A robot joint turns on two angular-contact bearings, back to back. Drawing their inner rings together sets the preload. We need the piece that decides how far they are drawn.

It sits on a 115.015 mm seat, between a shoulder 130 mm across and the back of one inner ring, which is also 130 mm across. The ring is nominally 14.5 mm wide and stands 0.5 mm back from the seat's far end, and the shoulder lies 16 mm from that end. Bearing widths vary, so the gap to fill lies anywhere from 1 to 1.7 mm and is measured for each unit. The joint's thrust of 5.2 kN can pass through the piece. It doesn't move against its neighbours. 6,000 a year.

A thin, wide, flat ring with one critical size is best cut from sheet. Turning it from bar would waste nearly all the steel. It is laser-cut from 2 mm C45, which leaves stock for every case, and ground on its faces to the thickness that the unit's measured stack asks for, 1 mm at the least.

The outside is 130 mm, the same as shoulder and ring, so the load goes straight through. The bore is 115.6 mm: it drops over the seat with 0.3 mm all round, and a laser-cut edge is true enough for that. The burrs that grinding leaves on both edges are taken off, since they would upset the preload or break off into the bearing.

On about 2,780 mm² of face, 5.2 kN is under 2 MPa. Hardening would bring nothing.

The part in FreeCAD (millimetres):

```python
"""Main spacer."""

import FreeCAD as App
import Part
from FreeCAD import Vector

MAIN_SPACER = (115.6, 130, 1)  # ground to the stack and its preload, from 1 to 1.7 thick


def make_ring(bore, outside, width):
    return Part.makeCylinder(outside / 2, width).cut(Part.makeCylinder(bore / 2, width))


result = make_ring(*MAIN_SPACER)
Part.show(result)
```
